- Front half of a drone's tilting camera case. Together with the rear half it holds a camera and a servo and turns on two fixed axles.
- Datum: the tilt axis, on the centreline; y aft, z up, mm.
- Rear half: meets it at y 0, with screws coming forward at (x ±9.8, z 7).
- Camera: body 8 × 8, front at y −7.5, barrel 5.4 across and 1.5 long, centred at z 4. Keep a 100° cone clear and shade it from low sun.
- Servo: x −6.6 to 9.4, y ±4.1, z −12 to 4.
- Axles: 6.2 across, from both sides; bracket walls at x ±17.5. The axle at +x ends in a fork on the servo's output, which slips at 0.015 N m.
- Overhead: the hull, 12.5 above the axis. The case turns from level to lens down.
- Knock: 10 N aft on the front face, 6 below the axis.
- 100,000 a year; dry outdoor use.

The case splits on the tilt axis, so servo and camera drop in from behind and each half forms half of every axle bearing. The holes are 6.45 mm for the 6.2 mm axles, in necks that end 0.1 mm short of the bracket.

In front a hood runs out to y −11.5. A funnel, 2.8 mm deep, opens from the lens in nine steps. Its nearest edge lies 4.4 mm above the lens's centre and 2.5 mm ahead of the barrel, which leaves 60° clear, more than the 50° asked. Both sides stand as near, 4.4 mm from that centre at the mouth, to shade the lens from low sun: at 9.9 mm they would let sun up to 76° to either side strike the glass. At 4.4 mm they shade the lens's centre beyond 60° to either side, and beyond 66° toward the funnel's upper corners. They step in to 3.7 mm at the floor, which clears the barrel's 2.7 mm radius and lets the mould draw. Sun inside the 100° cone no hood can stop.

Ribs inside are cut to the servo's outline and hold it without screws. Two bosses take thread-forming screws from the rear half. The 10 N knock passes through the 1.2 mm shell and the necks into both axles. They can't take its moment about the axis, 10 N × 6 mm = 0.06 N m: the fork slips on the servo's output at 0.015 N m, and the case swings lens down.

I mould it in black ABS, which is tough and reflects little. Hood, funnel, ribs and bosses are all drawn along y, so a two-part mould is enough.

The model, in CadQuery:

```python
"""Camera front."""

import math
import cadquery as cq

WALL = 1.2
DRAFT = 1.0
DEEP_DRAFT = 0.6
SMALL_PILOT = 1.1
SMALL_BOSS = 3.2
CHEEK_IN = 17.5
NECK_D, CASE_X, CASE_Z, CASE_FRONT = 11, 13.6, (-13.6, 11), 5.4
CASE = [(10.8, CASE_Z[0], 1.5), (10.8, -7, 3), (CASE_X, 0, 4), (CASE_X, CASE_Z[1], 2.2)]  # x, z, corner
STIRRUP, STIRRUP_HALF = [(11, -15.1, 1.5), (16.6, -8.9, 2), (16.6, -3, 0), (13.6, -3, 0), (13.6, -7.8, 1), (9.4, -12.7, 0)], 4  # it hangs from the necks
HOOD = [(-10, -7.4, 2), (10, -7.4, 2), (13.3, 3, 16), (11.2, 10.7, 2), (-11.2, 10.7, 2), (-13.3, 3, 16)]  # x, z, corner
HOOD_FRONT, LENS_Z, KNOB_D, KNOB_Z = 11.5, 4, 11.4, -15.7
FUNNEL_MOUTH, FUNNEL_FLOOR, FUNNEL_DEPTH, FUNNEL_STEPS = (4.15, -4.6, 8.4), (3.5, 0.7, 7.3), 2.8, 9  # the stepped lens shade: half width, z, z; narrow against low sun
AXLE_D = 6.2
SERVO = (-6.6, 9.4, 4.1, -12, 4)  # x, x, half thickness, z, z
MODULE_BARREL = 5.4
CASE_SCREWS = [(9.8, 7), (-9.8, 7)]


def tan(degrees):
    return math.tan(math.radians(degrees))


def both(half):
    """A whole outline from its +x half."""
    return [*half, *((-p[0], *p[1:]) for p in reversed(half) if p[0])]


def rect(x0, x1, y0, y1, r=0):
    return [(x0, y0, r), (x1, y0, r), (x1, y1, r), (x0, y1, r)]


def corners(points):
    """Each corner of a closed outline: its place, the ways to its neighbours, its mitre inward, and whether it is convex."""
    at = [cq.Vector(x, y, 0) for x, y, _ in points]
    turn = math.copysign(1, sum(a.cross(b).z for a, b in zip(at, at[1:] + at[:1])))
    for before, here, after in zip(at[-1:] + at[:-1], at, at[1:] + at[:1]):
        a, b = (before - here).normalized(), (after - here).normalized()
        m, n = cq.Vector(a.y, -a.x, 0) * turn, cq.Vector(-b.y, b.x, 0) * turn
        yield here, a, b, (m + n) * (1 / (1 + m.dot(n))), b.cross(a).z * turn > 0


def inset(points, by):
    """The outline moved inward; its corner radii follow."""
    moved = []
    for (here, _, _, mitre, convex), (_, _, r) in zip(corners(points), points):
        spot = here + mitre * by
        moved.append((spot.x, spot.y, r and max(r - by * (1 if convex else -1), 0.2)))
    return moved


def outline(points, level):
    """A closed wire of lines and corner arcs through (x, y, radius)."""
    marks = []
    for (here, a, b, _, _), (_, _, r) in zip(corners(points), points):
        half = math.acos(a.dot(b)) / 2
        spots = [here + a * (r / math.tan(half)), here + (a + b).normalized() * (r / math.sin(half) - r),
                 here + b * (r / math.tan(half))] if r else [here]
        marks.append([FRONT_VIEW.toWorldCoords((v.x, v.y, level)) for v in spots])
    edges = []
    for this, following in zip(marks, marks[1:] + marks[:1]):
        if len(this) == 3:
            edges.append(cq.Edge.makeThreePointArc(*this))
        edges.append(cq.Edge.makeLine(this[-1], following[0]))
    return cq.Wire.assembleEdges(edges)


def stack(layers):
    """A solid ruled through (outline, level) layers."""
    return cq.Workplane(obj=cq.Solid.makeLoft([outline(points, level) for points, level in layers], True))


def prism(points, start, end, draft=DRAFT):
    """The outline at start, drawn to end; it narrows on the way by the draft."""
    return stack([(points, start), (inset(points, abs(end - start) * tan(draft)), end)])


def post(at, d, start, end, draft, plane):
    """A round boss or core pin, d across at start, narrowing toward end."""
    base = plane.toWorldCoords((at[0], at[1], start))
    length = end - start
    if draft:
        solid = cq.Solid.makeCone(d / 2, d / 2 - length * tan(draft), length, base, plane.zDir)
    else:
        solid = cq.Solid.makeCylinder(d / 2, length, base, plane.zDir)
    return cq.Workplane(obj=solid)


def pilot(at, d, start, end, plane):
    """The hole for a thread-forming screw, with a lead-in at start."""
    return post(at, d + 0.05, start, end, 0.55, plane).union(post(at, d + 0.7, start - 0.05, start + 0.6, 35, plane))


FRONT_VIEW = cq.Plane.named("XZ")  # outlines in x, z; levels are -y
SIDE_VIEW = cq.Plane.named("YZ")  # outlines in y, z; levels are x
TOP_VIEW = cq.Plane.named("XY")


def case_body(wall=0.0):
    """The front of the camera's case with its necks, and the stirrup and knob below, or the room in it."""
    body = (
        prism(inset(both(CASE), wall), 0, CASE_FRONT - wall, 2)
        .union(stack([(inset(HOOD, wall), 1), (inset(HOOD, wall + 0.3), HOOD_FRONT - wall - 0.7), (inset(HOOD, wall + 0.9), HOOD_FRONT - wall)]))
        .union(post((0, 0), NECK_D - 2 * wall, -20, 20, 0, SIDE_VIEW))
        .union(post((0, 0), KNOB_D - 2 * wall, KNOB_Z - 1, CASE_Z[0] + 2, 0, TOP_VIEW))
    )
    if not wall:
        body = body.union(prism(both(STIRRUP), 0, STIRRUP_HALF))
    return body.intersect(prism(inset(rect(0.1 - CHEEK_IN, CHEEK_IN - 0.1, KNOB_Z, 20), wall), 0, 15))


def shade_outline(share):
    """One step of the lens shade, from its mouth (0) to its floor (1)."""
    x, z0, z1 = (a + (b - a) * share for a, b in zip(FUNNEL_MOUTH, FUNNEL_FLOOR))
    return both([(0.8 * x, z0, 0.3), (1.08 * x, LENS_Z - 0.6, 0.7 * (z1 - z0)), (0.92 * x, z1, 0.3)])


def shade_back(wall):
    return stack([(inset(shade_outline(0), -wall), HOOD_FRONT - 0.4), (inset(shade_outline(1), -wall), HOOD_FRONT - FUNNEL_DEPTH - wall)])


def axle_holes():
    return post((0, 0), AXLE_D + 0.25, CASE_X, 20, 0, SIDE_VIEW).mirror("YZ", union=True)


def case_half():
    """A half of the camera's case, with the ribs that hold the servo and the bearings for the axles."""
    x0, x1, half, z0, z1 = SERVO
    case = case_body().cut(case_body(WALL))
    ribs = [rect(x - 0.55, x + 0.55, CASE_Z[0], z1 + 1.3) for x in (-4.8, 4.8)] + [rect(x0 - 1.25, x0 - 0.15, CASE_Z[0], -7)]
    inner = [prism(rib, 0, HOOD_FRONT, -DEEP_DRAFT) for rib in ribs]
    inner += [post(at, SMALL_BOSS + 0.3, 0, HOOD_FRONT, -DEEP_DRAFT, FRONT_VIEW) for at in CASE_SCREWS]
    room = case_body(WALL / 2)
    for shape in inner:
        case = case.union(shape.intersect(room))
    case = case.cut(prism(rect(x0 - 0.1, x1 + 0.1, z0 - 0.1, z1 + 0.1), half + 0.05, -1, -DEEP_DRAFT))
    case = case.cut(axle_holes())
    for at in CASE_SCREWS:
        case = case.cut(pilot(at, SMALL_PILOT, 0, 4.6, FRONT_VIEW))
    return case


front = case_half().union(shade_back(WALL))
for step in range(FUNNEL_STEPS):
    front = front.cut(prism(shade_outline(step / (FUNNEL_STEPS - 1)), HOOD_FRONT - FUNNEL_DEPTH * (step + 1) / FUNNEL_STEPS, HOOD_FRONT + 0.1, -3))
front = front.cut(post((0, LENS_Z), MODULE_BARREL + 0.2, 6, 10, 0, FRONT_VIEW))

result = front
```
